We need 400,000 of these a year, two to a toy. Each sits on one end of a steel shaft and swings a leg to and fro at 70 rpm.

Datum: the shaft's axis, with distances outward from the gearbox's middle plane. The gearbox wall ends at 9.6 mm. The shaft is 4 mm across. A flat 1 mm from its axis runs from a shoulder at 9.8 mm to the end at 14.6 mm. The leg has a horn from 15 to 18 mm with a lengthwise slot, 4.2 mm wide and reaching 4.8 mm either way from the datum.

The stride asks for a throw of 2.5 mm, toward the side of the flat. When the leg is held, the horn pushes back with 80 N, and a child forcing the foot can double that. The crank is pushed on last, from outside, and must not come off or rub on the gearbox. Some grease, no dust to speak of.

The pin slides in a plastic slot and the hub grips a steel shaft. One acetal moulding does both, with no separate steel pin.

The pin is 4 mm across, which leaves 0.2 mm in the slot, and 3.5 mm long, so it passes through the horn. The horn's middle is 1.7 mm from the pin's root. The bore opens in the disc's face and undercuts the pin's inner edge by 0.47 mm, which lowers the root's section modulus from 6.28 to 5.3 mm³ for a push along the throw. So 80 N gives up to 80 x 1.7 / 5.3 = 26 MPa and a forced foot about 51 MPa. Acetal yields near 65.

With a throw of 2.5 mm the pin's outer edge lies 4.5 mm from the axis. A disc 10.4 mm across and 1.8 mm thick carries it, and a 7.4 mm hub runs back to the shoulder at 9.8 mm, 0.2 mm clear of the gearbox.

The D bore is 0.06 mm tight on the diameter and has a lead-in all round. Its flat takes the torque. The pin's tip is chamfered to find the slot.

CAD program (CadQuery, mm):

```python
"""Crank."""

import math
import cadquery as cq


def tan(degrees):
    return math.tan(math.radians(degrees))


DRAFT, PIN_DRAFT = 1, 0.6  # degrees: on walls and pockets; on ribs, bosses and bores
PRESS = 0.03
LEAD_IN = 0.4
CRANK_THROW = 2.5
HORN_X = 15
HORN_T = 3
CASE_HALF = 9.6
SHAFT_CHAMFER = 0.3
CRANKSHAFT_D = 4
CRANK_FLAT = 1
END_PLAY = 0.2
CRANK_X, CRANK_HUB_D, CRANK_DISC_D, CRANK_DISC_T, CRANK_PIN_D, CRANK_PIN_L = CASE_HALF + END_PLAY, 7.4, 10.4, 1.8, 4, HORN_T + 0.5


def turned(profile):
    """A profile of (radius, z) revolved about the z axis."""
    return cq.Workplane("XZ").polyline(profile).close().revolve(360, (0, 0, 0), (0, 1, 0))


def crank_bore(grow=0.0):
    """A D through the whole hub, with a lead-in all round; its flat lies toward the pin."""
    r, flat, face = CRANKSHAFT_D / 2 - PRESS + grow, CRANK_FLAT - PRESS + grow, HORN_X - 0.2
    round_bore = turned([
        (0, CRANK_X - 0.1),
        (r + SHAFT_CHAMFER + 0.1, CRANK_X - 0.1),
        (r, CRANK_X + SHAFT_CHAMFER),
        (r, face),
        (0, face),
    ])
    beyond_flat = (
        cq.Workplane("XZ")
        .polyline([
            (flat + SHAFT_CHAMFER + 0.2, CRANK_X - 0.2),
            (5, CRANK_X - 0.2),
            (5, face + 1),
            (flat, face + 1),
            (flat, CRANK_X + SHAFT_CHAMFER),
        ])
        .close()
        .extrude(5, both=True)
    )
    return round_bore.cut(beyond_flat)


face = HORN_X - 0.2
disc_base = face - CRANK_DISC_T

disc_and_hub = turned([
    (0, CRANK_X),
    (CRANK_HUB_D / 2 - tan(PIN_DRAFT) * (disc_base - CRANK_X), CRANK_X),
    (CRANK_HUB_D / 2, disc_base),
    (CRANK_DISC_D / 2, disc_base),
    (CRANK_DISC_D / 2 - tan(DRAFT) * CRANK_DISC_T, face),
    (0, face),
])
pin = (
    cq.Workplane("XY", origin=(CRANK_THROW, 0, face))
    .circle(CRANK_PIN_D / 2)
    .extrude(CRANK_PIN_L)
    .edges(">Z")
    .chamfer(LEAD_IN)
)

result = disc_and_hub.union(pin).cut(crank_bore())
```
